- At the top of a 145 mm lift, this piece enters a slotted optical switch from below and marks the home position.
- It is fixed to the upright front face of the lift's yoke, which has two M2.5 threads 8 apart. Midway between them is the datum.
- With the lift at its upper stop, the switch's slot begins 10.2 above the datum and ends 18 above it. The slot is 3.2 wide, and its middle plane is 0.4 in front of the yoke's face.
- Two M4 set screws in the same face, 15 to each side and 1 above the datum, must stay within reach of a key.
- Speed up to 160 mm/s; no outside load.
- Laboratory air, some acid vapour; 600 a year.

A flat T does this job. The foot is 16 x 8 with two 2.9 holes, and ends 8 to each side, well clear of the set screws. A tongue 6 wide rises 16 above the datum.

At the upper stop the tongue is 5.8 deep in the slot and still 2 mm short of its end, so the switch trips before the stop is reached and is never struck.

I use 0.8 mm stainless 304. It lies flat on the yoke, stands in the middle of the slot with 1.2 free on each side, and needs no coating against the vapour. With no folds, it is finished after laser cutting and tumbling. The corners are rounded to 1 mm.

CAD program (build123d, mm):

```python
"""Lift flag, drawn lying flat. Origin at the datum, on the yoke's face; +Y is up on the lift, +Z points forward."""

from build123d import *

FLAG_T = 0.8
FLAG_W = 6
LIFT_FLAG_HOLES = 8
LIFT_FLAG_RISE = 16
CLEAR = {2.5: 2.9, 3: 3.4, 4: 4.5}
CUT = Mode.SUBTRACT


def span(x0, x1, y0, y1, radius=0, mode=Mode.ADD):
    """A rectangle between its four edges, in the open sketch."""
    with Locations(((x0 + x1) / 2, (y0 + y1) / 2)):
        if radius:
            RectangleRounded(abs(x1 - x0), abs(y1 - y0), radius, mode=mode)
        else:
            Rectangle(abs(x1 - x0), abs(y1 - y0), mode=mode)


with BuildPart() as flag:
    with BuildSketch() as blank:
        Rectangle(LIFT_FLAG_HOLES + 8, 8)
        span(-FLAG_W / 2, FLAG_W / 2, 0, LIFT_FLAG_RISE)
        fillet(blank.vertices(), 1)
        with GridLocations(LIFT_FLAG_HOLES, 0, 2, 1):
            Circle(CLEAR[2.5] / 2, mode=CUT)
    extrude(amount=FLAG_T)

result = flag.part
```
